Hold a 16 kg battery down on the floor plate of a mobile robot.

Datum: the middle of the battery's footprint, on the plate.

- The battery is 330 wide (x), 172 deep and 215 high.
- The plate has an M5 thread at x ±184, on the battery's middle line; it ends at x ±210.
- Welded stops keep the battery from sliding forward or back. Nothing yet keeps it from sliding sideways.
- Plugs stand on the battery's top from 35 behind the middle line rearward.
- A 3 mm self-adhesive foam strip, 30 wide, goes between this part and the battery's top.
- Load: 160 N upward, the battery's own weight, if the robot tips or bounces.
- The battery must come out upward with two screws undone.

Indoor, damp at times. 3,000 a year.

A band over the top that also runs down both ends does two jobs: it holds the battery down and stops it sideways. It is laser-cut from 2 mm mild steel, 40 mm wide, and bent four times into a hat. Zinc plating follows the bending.

The underside of its top lies 217 mm over the plate. That leaves 2 mm above the battery for 3 mm of foam, so the foam is squeezed by a third and takes up the battery's tolerance. The legs pass 1 mm clear of each end. At 40 mm wide the band reaches 20 mm behind the middle line, 15 short of the plugs.

Each foot turns outward and ends at x 194. Its hole is 6.4 mm for an M5 screw, which forgives the spread of four bends. Under 160 N each foot bends with 80 N × 17 mm, about 51 N/mm² in the 40 × 2 section.

CAD program (build123d, mm):

```python
"""Battery strap.

The origin is the robot's, on the floor under its drive axle; the brief's datum lies at (0, BATTERY_Y, FLOOR_TOP), which is (0, -166, 205).
"""

import math
from build123d import *

X = Vector(1, 0, 0)
Z = Vector(0, 0, 1)
SIDES = (1, -1)
CUT = Mode.SUBTRACT


def polar(r, degrees):
    return r * math.cos(math.radians(degrees)), r * math.sin(math.radians(degrees))


def tan(degrees):
    return math.tan(math.radians(degrees))


PLATE = 5
THIN = 2
FLOOR_Z = 200
FLOOR_TOP = FLOOR_Z + PLATE
BATTERY_L = 330
BATTERY_H = 215
BATTERY_Y = -166
BATTERY_SCREW_X = 184
STRAP_Z = FLOOR_TOP + BATTERY_H + 2


def block(x0, x1, y0, y1, z0, z1, mode=Mode.ADD, on=Plane.XY, r=0):
    """A pad or pocket between limits, with corners of radius r."""
    with BuildSketch(on.offset(min(z0, z1))) as plan:
        with Locations(((x0 + x1) / 2, (y0 + y1) / 2)):
            RectangleRounded(abs(x1 - x0), abs(y1 - y0), r) if r else Rectangle(abs(x1 - x0), abs(y1 - y0))
    extrude(plan.sketch, abs(z1 - z0), dir=on.z_dir, mode=mode)


def boss(at, way, d, length, mode=Mode.ADD, draft=0):
    """A round boss from a point along a way; draft narrows it."""
    foot = Plane(Vector(at), z_dir=way)
    add(Solid.make_cone(d / 2, d / 2 - length * tan(draft), length, foot) if draft else Solid.make_cylinder(d / 2, length, foot), mode=mode)


def bore(at, way, d, length, draft=0):
    boss(at, way, d, length, CUT, draft)


def flange(middle, out, up, width, t, leg, angle=90):
    """A bend of inside radius t and its straight leg; middle lies on the sheet's edge, on the inside face.
    Gives the leg's end as (middle, out, up), for a further bend."""
    side = Plane(Vector(middle), out, out.cross(up))
    way, normal = Vector(*polar(1, angle)), Vector(*polar(1, angle + 90))
    inner = Vector(0, t) - normal * t
    with BuildSketch(side) as section:
        with BuildLine():
            CenterArc((0, t), t, -90, angle)
            CenterArc((0, t), 2 * t, -90, angle)
            Polyline(inner, inner + way * leg, inner + way * leg - normal * t, inner - normal * t)
            Line((0, 0), (0, -t))
        make_face()
    extrude(section.sketch, width / 2, both=True)
    return side.from_local_coords(inner + way * leg), out * way.X + up * way.Y, out * normal.X + up * normal.Y


top, half = STRAP_Z, BATTERY_L / 2 + 1
with BuildPart() as strap:
    block(THIN - half, half - THIN, BATTERY_Y - 20, BATTERY_Y + 20, top, top + THIN)
    for s in SIDES:
        end, out, up = flange((s * (half - THIN), BATTERY_Y, top), X * s, -Z, 40, THIN, top - FLOOR_TOP - 3 * THIN)
        flange(end - up * THIN, out, -up, 40, THIN, 24)
        bore((s * BATTERY_SCREW_X, BATTERY_Y, FLOOR_TOP), Z, 6.4, THIN)

result = strap.part
```
